- Floor of the sheet-steel head on top of a driverless truck; it carries the navigation lidar.
- Datum: the head's outer front face, x to the rear; y = 0 in the middle.
- The head's band is 4 mm steel, 482 wide outside, with its front corners cut by 90 at 45°. Mast posts begin at x 205.
- The lidar, 0.8 kg, sits on a levelling plate centred at x 95, whose underside is about 14 mm above this floor. The plate has M5 threads at (37, 0) and (135, ±60).
- Its height and tilt must be set and locked from below, with the lidar running.
- A cable box is held by M4 screws at (123, 169) and (147, 101).
- Indoor use. Build rate: 150 a year.

The load is small, but the lidar has to stay level, so the floor should be stiff and fixed along its front and both sides. I use 4 mm S235, laser-cut to the inside of the band and welded to it. That makes it 474 mm wide. It ends at x 202, 3 mm before the posts.

Three points define a plane, so the levelling plate gets three pairs of screws. Set screws in M5 threads in the floor push it up, and M5 screws through 6 mm holes pull it down. Both kinds are turned from below, and tightening one against the other locks the setting.

The push threads are at (47, 0) and (130, ±52), about 10 mm from their pull screws, so the pair hardly bends the plate. The 6 mm holes let the pull screws lean a little as the plate tilts.

The cable box screws into two M4 threads. All threads are cut after welding.

The part in CadQuery (millimetres):

```python
"""Visor floor."""

import math
import cadquery as cq

POST_X = 370
POST_DEEP = 120
POST_OUT = 235
POST_BACK = POST_X - POST_DEEP / 2
VISOR_T = 4
VISOR_X = 105
VISOR_CUT = 90
SHIM_T = 2
VISOR_HALF = POST_OUT + SHIM_T + VISOR_T
LIDAR_X = 200
LEVEL_SCREWS = [(-58, 0), (40, -60), (40, 60)]
JACK_SCREWS = [(-48, 0), (35, -52), (35, 52)]
SPLITTER_AT, SPLITTER = (240, 135), (80, 36, 22)


def tan(angle):
    return math.tan(math.radians(angle))


def moved(spots, by):
    return [(u + by[0], v + by[1]) for u, v in spots]


def both_sides(half):
    """An outline that is symmetric about the x axis, from its half."""
    return [*half, *((x, -y) for x, y in reversed(half))]


def ears(size):
    """The fixing holes of a boxed unit."""
    w, h, _ = size
    return [(-w / 2 + 6, -h / 2 + 6), (w / 2 - 6, h / 2 - 6)]


def visor_outline(inset, end):
    """The visor in plan, with x = 0 at its front face."""
    return both_sides([(end, VISOR_HALF - inset), (VISOR_CUT + inset * tan(22.5), VISOR_HALF - inset), (inset, VISOR_HALF - VISOR_CUT - inset * tan(22.5))])


floor = (
    cq.Workplane("XY")
    .polyline(visor_outline(VISOR_T, POST_BACK - 3 - VISOR_X))
    .close()
    .extrude(VISOR_T)
    .edges("|Z and (not >X)")
    .fillet(5)
    .faces(">Z")
    .workplane(origin=(0, 0, VISOR_T))
    .pushPoints(moved(LEVEL_SCREWS, (LIDAR_X - VISOR_X, 0)))
    .hole(6)
    .pushPoints(moved(JACK_SCREWS, (LIDAR_X - VISOR_X, 0)))
    .hole(5)
    .pushPoints([(SPLITTER_AT[0] - VISOR_X + v, SPLITTER_AT[1] - u) for u, v in ears(SPLITTER)])
    .hole(4)
)

result = floor
```
